The camera cradle of a drone slides on two upright tubes, 18 mm outside and 16 mm inside, and is clamped at the height that balances the camera. When a user slackens the clamps, the cradle, up to 5.6 kg with its camera, must not slide off the open lower ends. Each end needs a stop that also closes the tube, fitted after the cradle is on. The cradle's bore is 18 mm. Two per aircraft, 300 a year.

The stop has to be wider than the cradle's 18 mm bore, so it gets a rim of 22 mm, which stands out 2 mm all round and is 2 mm thick.

A spigot of 15.6 mm goes 8 mm into the tube and is bonded, with 0.2 mm for the glue on each side. When the cradle rests on both stops, each holds about 27 N. Over π × 15.6 × 8 = 392 mm² of glue that is 0.07 MPa, so the short spigot is ample for the weight. A free fall is far harder: the cradle is drawn 37 mm above the stops, and if tubes and frame give 2 mm in stopping it, each stop peaks at 2 × 27 × (37 + 2) / 2 = 1050 N, or 2.7 MPa in the glue. That leaves a bond on PA12 little to spare, so the user must hold the camera before slackening the clamps. The spigot's end has a 0.5 mm chamfer to find the bore.

The spigot is hollow, with a 1.8 mm wall, to save weight; the rim stays solid and closes the tube. At 300 a year a mould isn't worth its upkeep, so the plug is printed in PA12 powder.

The model, in build123d:

```python
"""Hanger plug. Closes the lower end of an upright tube; its rim keeps the slackened cradle from sliding off.

Drawn upside down: z = 0 is on the tube's end, with the rim above it and the spigot below.
"""

from build123d import *

SMALL_TUBE_D = 18
TUBE_WALL = 1
LEAD_IN = 0.5
GLUE_PLAY = 0.2
HANGER_PLUG = (22, 2, 8)


def circles(points, d, plane=Plane.XY):
    with BuildSketch(plane) as sketch:
        with Locations(*points):
            Circle(d / 2)
    return sketch.sketch


CUT, CENTRE = Mode.SUBTRACT, [(0, 0)]

rim, thick, deep = HANGER_PLUG
with BuildPart() as part:
    extrude(circles(CENTRE, rim), thick)
    extrude(circles(CENTRE, SMALL_TUBE_D - 2 * TUBE_WALL - 2 * GLUE_PLAY), -deep)
    chamfer(part.edges().sort_by(Axis.Z)[0], LEAD_IN)
    extrude(circles(CENTRE, SMALL_TUBE_D - 2 * TUBE_WALL - 4), -deep, mode=CUT)

result = part.part
```
